- Ends a robot's main cable conduit at the elbow and shares its leads out to two motors and the wrist.
- Mount: a flat bracket with two M6 threads 54 mm apart. The conduit, 30 mm thick, comes in between and above them.
- Leads are held by slit square rubber grommets, 12 mm thick and 0.6 mm oversize. Front: one of 36 mm for the conduit. Rear: one of 36 and two of 18. One side: two of 18.
- A flat lid presses on all grommets and is held by M3 screws. It will be opened for repairs.
- Any single lead must come out without cutting the others.
- It rides on a fast-moving arm; splash, oil mist.
- Yearly need: 400.

The grommets size this box. On the rear wall a 36 and an 18 stand side by side, with 2 mm between them and 2 at each edge: 60 mm wide. Two 18s stacked are as high as one 36, so 36 plus a 3 mm floor gives 39 mm of depth. Length is 68 mm.

Each grommet drops from the rim into a frame with 2 mm lips, so a lead lifts out as soon as the lid and any grommet above it are off. A mould for 400 boxes a year wouldn't pay, so I print the box in PA12 powder.

Two ears reach forward at floor level, one on each side of the conduit, which passes between them with 4 mm to spare. Nylon would creep under an M6, so steel sleeves in the 8 mm ears take the preload. The lid's M3 screws go into metal inserts, because threads in plastic don't survive repeated opening.

The part in FreeCAD (millimetres):

```python
"""Conduit manifold. The conduit ends in it, and its two ears are screwed to the nose bracket"""

import FreeCAD as App
import Part
from FreeCAD import Vector

FORE = (1, 0, 0)
AFT = (-1, 0, 0)
FAR = (0, 1, 0)
LEAD = 0.5  # lead-in chamfer
SADDLE_SPAN = 54
DUCT_WALL = 3
GROMMETS = {"Conduit grommet": 36, "Wrist grommet": 36, "Branch grommet": 18, "Lead grommet": 18}  # square
GROMMET_T, GROMMET_LIP = 12, 2
DUCT_BOX = (68, 60, 39)
DUCT_SCREWS = [(x, y) for x in (-14, 30) for y in (-26, 26)]
DUCT_INSERT = (3, 4, 6)
MANIFOLD_WAYS = {
    "e4": ("Lead grommet", AFT, 19, 27), "m4": ("Branch grommet", FAR, 4, 27), "tail": ("Conduit grommet", FORE, 0, 18), "wrist": ("Wrist grommet", AFT, -10, 18),
    "e3": ("Lead grommet", AFT, 19, 9), "m3": ("Branch grommet", FAR, 4, 9)}
MANIFOLD_REACH, MANIFOLD_EAR = 42, (24, 16, 6)  # from its screws to the middle of its box


def boss(at, d, height):
    """A round boss whose top lies at the point."""
    return Part.makeCylinder(d / 2, height, at - Vector(0, 0, height))


def pad(at, size, height, across=FORE):
    """A rounded rectangular pad whose top lies at the point."""
    length, width, corner = size
    if across == FAR:
        length, width = width, length
    block = Part.makeBox(length, width, height, at - Vector(length / 2, width / 2, height))
    return block.makeFillet(corner, [e for e in block.Edges if e.BoundBox.ZLength > 1])


DUCT_EAR_T = 8
LIMITER_HOLE = 9.3


def grommet_places(ways):
    """The middle of each grommet in its box."""
    walls = [(size - GROMMET_T) / 2 - GROMMET_LIP for size in DUCT_BOX[:2]]
    return {name: Vector(out[0] * walls[0] or along, out[1] * walls[1] or along, -depth) for name, (_, out, along, depth) in ways.items()}


def duct_box(inset):
    """z = 0 is the rim."""
    length, width, depth = DUCT_BOX
    return pad(Vector(0, 0, 0), (length - 2 * inset, width - 2 * inset, GROMMET_LIP), depth - inset)


def add_frames(body, ways):
    """The frames into which the grommets drop from the rim, and the bosses for the lid's screws."""
    spots = [Vector(x, y, 0) for x, y in DUCT_SCREWS]
    frames = [boss(spot, 2 * DUCT_INSERT[1] - 0.4, 2 * DUCT_INSERT[2]) for spot in spots]
    slots = [boss(spot, DUCT_INSERT[1], DUCT_INSERT[2] + 2) for spot in spots]
    places = grommet_places(ways)
    for name, (grommet, out, _, depth) in ways.items():
        top, size, lips = places[name] + Vector(0, 0, depth), GROMMETS[grommet], 2 * GROMMET_LIP
        frames.append(pad(top, (GROMMET_T + lips, size + lips, GROMMET_LIP), DUCT_BOX[2], out))
        slots.append(pad(top, (GROMMET_T, size, LEAD), depth + size / 2, out))
        slots.append(pad(top, (GROMMET_T + lips + 1, size - lips, 0.2), depth + size / 2 - GROMMET_LIP, out))
    for frame in frames:
        body = body.fuse(frame).removeSplitter()
    for slot in slots:
        body = body.cut(slot)
    return body.removeSplitter()


ears = [Vector(MANIFOLD_REACH, y, DUCT_EAR_T - DUCT_BOX[2]) for y in (SADDLE_SPAN / 2, -SADDLE_SPAN / 2)]
manifold = duct_box(0)
for ear in ears:
    middle = ear - Vector((MANIFOLD_EAR[0] - MANIFOLD_EAR[1]) / 2, 0, 0)
    manifold = manifold.fuse(pad(middle, MANIFOLD_EAR, DUCT_EAR_T)).removeSplitter()
manifold = manifold.cut(duct_box(DUCT_WALL))
manifold = add_frames(manifold, MANIFOLD_WAYS)
for ear in ears:
    manifold = manifold.cut(boss(ear, LIMITER_HOLE, DUCT_EAR_T))

result = manifold.removeSplitter()
Part.show(result)
```
